Our cart shows its state by a band of coloured light that arches over each side. Design the cover for the right-hand band; 20 a year.

Datum: mid-wheelbase, mid-width and ground, x back, y right, z up. The side panel's edge keeps 0.4 short of a line through x, z = (-478, 440), (-471, 630), (-402, 738), (-50, 791), (190, 798), (308, 722) and (389, 445). The panel is bent to an arc of radius 1080, widest at y = 366 and z = 445. The cover starts at that line, flush with the panel, and rounds over to the front and rear panels. Their edges lie 35 to 40 further out, square to that line, and 23 to 39 further in.

Behind it, narrow ledges support both long edges, with an LED strip between them. They lie below the outer surface by 3.1 beside the side panel, and by 3.3 to 3.5 beside the front and rear panels. At the front it ends at z = 440. At the rear it runs down to 411 on the side toward the tail.

It must spread the light, stand years of sun, and come off if the strip fails.

A joint would show as a dark line in the light, so the cover is one piece, about 1.4 m along the arch. Opal acrylic spreads the light and doesn't yellow in the sun. Single LEDs will still show faintly as points.

The section turns inward from the side panel but never back on itself, so a vacuum-formed sheet lifts off its tool sideways. One simple tool for this hand does for 20 a year, and a router trims the edges.

It is drawn 3 thick, as the sheet is before forming. The section is 13 to 35 % longer than it is wide, so forming thins the sheet to about 2.2 to 2.7. The tool must therefore be hollow and cut to the cover's outer surface. That surface then lies flush, and 0.4 to 1.3 is left over the ledges for a soft sealant that can be cut to change the strip. It keeps 0.4 back from the side panel's line and from the front end. The rear end is rounded with a 24 mm radius toward the side panel, as a square tip in brittle acrylic would chip. The other three corners have a radius of 2 for the same reason. Left sharp, the long edge beside the front and rear panels would run out to a wedge of about 26 to 40 degrees, which chips just as easily, so its tip has a flat of 0.3. That flat opens the seam beside the front and rear panels from 0.8 to about 1.2 to 1.4, and the thinner sheet opens it further, to about 1.7 to 3.2, so it must be filled with the same soft sealant, in white.

The part in build123d (millimetres):

```python
"""Right light cover."""

import functools
import math
from bisect import bisect
from itertools import accumulate
from build123d import *

WALL = 3  # all panels
SEAM = 0.8  # gap between two panels
HALF_WIDTH, WAIST_Z = 366, 445  # the flank is two arcs that meet at its widest line
UPPER_R, LOWER_R = 1080, 1400  # the flanks are bent one way only
ARCH = [
    (-372, 215, 38, 22, 22), (-428, 292, 38, 21, 22), (-463, 370, 39, 19, 23), (-478, 440, 40, 18, 24),
    (-480, 535, 40, 18, 22), (-471, 630, 39, 19, 19), (-458, 686, 38, 21, 16), (-439, 719, 37, 23, 14),
    (-402, 738, 36, 24, 12), (-330, 753, 35, 24, 11), (-230, 769, 35, 24, 10), (-50, 791, 35, 24, 10),
    (110, 801, 35, 24, 10), (190, 798, 35, 25, 10), (255, 777, 36, 28, 11), (308, 722, 37, 31, 12),
    (359, 598, 38, 30, 12), (389, 445, 39, 26, 12), (391, 320, 39, 24, 12), (372, 140, 39, 22, 12),
]
CORNER_FULL = 0.6  # how far the corner follows the flank before it turns in
BREAK_Z = 440
TAIL_BREAK_Z = 411
CORNER_R, TIP_FLAT = 2, 0.3  # against chips: the square corners' radius, and the flat on the long edge's wedge


def spread(start, end, step):
    """Even values from start to end, about step apart."""
    count = max(round(abs(end - start) / step), 2)
    return [start + (end - start) * k / count for k in range(count + 1)]


def solve(function, low, high):
    """Where a function passes zero between low and high."""
    below = function(low) < 0
    for _ in range(32):
        middle = (low + high) / 2
        low, high = (middle, high) if (function(middle) < 0) == below else (low, middle)
    return middle


def smooth(rows):
    """A natural cubic spline through rows that begin with x, z: its length, and the row at any distance along it."""
    knots = [0, *accumulate(math.dist(a[:2], b[:2]) for a, b in zip(rows, rows[1:]))]
    steps = [b - a for a, b in zip(knots, knots[1:])]
    columns = []
    for values in zip(*rows):
        bends = [0.0] * len(rows)
        for _ in range(40):
            for k, (a, b) in enumerate(zip(steps, steps[1:]), 1):
                kink = (values[k + 1] - values[k]) / b - (values[k] - values[k - 1]) / a
                bends[k] = (6 * kink - a * bends[k - 1] - b * bends[k + 1]) / (2 * (a + b))
        columns.append((values, bends))

    def row(s):
        k = min(max(bisect(knots, s) - 1, 0), len(steps) - 1)
        t = (s - knots[k]) / steps[k]
        return [v[k] * (1 - t) + v[k + 1] * t + (m[k] * ((1 - t) ** 3 - 1 + t) + m[k + 1] * (t**3 - t)) * steps[k] ** 2 / 6 for v, m in columns]

    return knots[-1], row


def outward(row, s):
    """The outward normal of a side-view curve that runs from front to rear."""
    a, b = row(s - 0.5), row(s + 0.5)
    return Vector(a[1] - b[1], 0, b[0] - a[0]).normalized()


def closed(*runs):
    """A closed wire: each run of evenly spaced points is a spline (a line, if two), and lines close the gaps between runs."""
    runs, edges = [[Vector(p) for p in run] for run in runs], []
    for run, following in zip(runs, runs[1:] + runs[:1]):
        if len(run) > 1:
            edges.append(Edge.make_spline(run, parameters=list(range(len(run)))) if len(run) > 2 else Edge.make_line(*run))
        if (following[0] - run[-1]).length > 1e-4:
            edges.append(Edge.make_line(run[-1], following[0]))
    return Wire(edges)


def rounded_outline(points):
    """A face in XY through (x, y) or (x, y, corner radius)."""
    with BuildSketch() as sketch:
        Polygon(*[p[:2] for p in points], align=None)
        for x, y, radius in (p for p in points if len(p) > 2):
            fillet(sketch.vertices().sort_by_distance((x, y, 0))[0], radius)
    return sketch.face()


ARCH_LENGTH, arch = smooth(ARCH)
CREST = solve(lambda s: arch(s)[0] - 110, ARCH_LENGTH / 3, ARCH_LENGTH * 2 / 3)


def flank_y(z, inset=0):
    radius = UPPER_R if z > WAIST_Z else LOWER_R
    return HALF_WIDTH - radius + math.sqrt((radius - inset) ** 2 - (z - WAIST_Z) ** 2)


def place(s, out, y):
    """The point at station s of the arch, out from the flank's edge, at y."""
    x, z = arch(s)[:2]
    return Vector(x, y, z) + outward(arch, s) * out


def on_flank(s, out, inset=0):
    return place(s, out, flank_y(place(s, out, 0).Z, inset))


def on_corner(s, out, inset=0):
    """The rounded corner between flank and middle panels; the light covers are part of it."""
    _, z, width, drop, _ = arch(s)
    lean = on_flank(s, 0.5).Y - on_flank(s, -0.5).Y
    knee_out, knee_y = CORNER_FULL * width, CORNER_FULL * width * lean

    def point(u):
        along_out, along_y = (1 - 2 * u) * knee_out + u * width, (1 - 2 * u) * knee_y - u * drop
        scale = inset / math.hypot(along_out, along_y)
        return 2 * u * (1 - u) * knee_out + u * u * width + along_y * scale, 2 * u * (1 - u) * knee_y - u * u * drop - along_out * scale

    return place(s, out, flank_y(z) + point(solve(lambda u: point(u)[0] - out, -0.3, 2))[1])


def station(z=None, x=None, rear=False, point=lambda s: place(s, 0, 0)):
    """The station at which point has that height (in front or at the rear) or that x (on top)."""
    if x is not None:
        return solve(lambda s: point(s).X - x, ARCH_LENGTH / 5, ARCH_LENGTH * 0.8)
    return solve(lambda s: point(s).Z - z, *((CREST, ARCH_LENGTH) if rear else (0, CREST)))


FRONT_BREAK, REAR_BREAK = station(BREAK_Z), station(BREAK_Z, rear=True)


def corner_run(s, start, end, inset):
    return [on_corner(s, start + (end - start) * k / 6, inset) for k in range(7)]


def cover_end(grow=0):
    """What lies below the light cover's rounded rear end."""
    x = place(REAR_BREAK, 0, 0).X
    edge = rounded_outline([(x - 4, BREAK_Z + 8), (x + 4 - grow, TAIL_BREAK_Z - grow, 24), (x + 70, TAIL_BREAK_Z - grow), (x + 70, 340), (x - 30, 340), (x - 30, BREAK_Z + 8)])
    return Solid.extrude(Plane.XZ.offset(-400) * edge, (0, -100, 0))


def corner_waste(s, out, along, aside):
    """What the radius takes off a square corner; along and aside, each 1 or -1, lead from the corner into the cover."""
    reach = CORNER_R - 0.1  # a little short, so that the round crosses both edges
    with BuildSketch() as waste:
        Rectangle(2 * reach, 2 * reach)
        with Locations((aside * reach, along * reach)):
            Circle(CORNER_R, mode=Mode.SUBTRACT)
    return Solid.extrude(Plane(place(s, out, 300), x_dir=outward(arch, s), z_dir=(0, 1, 0)) * waste.face(), (0, 100, 0))


@functools.cache
def make_right_light_cover():
    def section(s):
        width = arch(s)[2]
        inside = corner_run(s, width - TIP_FLAT, SEAM / 2, WALL)
        return closed(corner_run(s, SEAM / 2, width, 0), [place(s, width, inside[0].Y)], inside)

    start, end = FRONT_BREAK + SEAM / 2, station(TAIL_BREAK_Z, rear=True, point=lambda s: place(s, arch(s)[2], 0))
    with BuildPart() as cover:
        add(Solid.make_loft([section(s) for s in spread(FRONT_BREAK + SEAM / 2, REAR_BREAK + 45, 22)]))
        add(cover_end(), mode=Mode.SUBTRACT)
        for corner in ((start, SEAM / 2, 1, 1), (start, arch(start)[2], 1, -1), (end, arch(end)[2], -1, -1)):
            add(corner_waste(*corner), mode=Mode.SUBTRACT)
    return cover.part


result = make_right_light_cover()
```
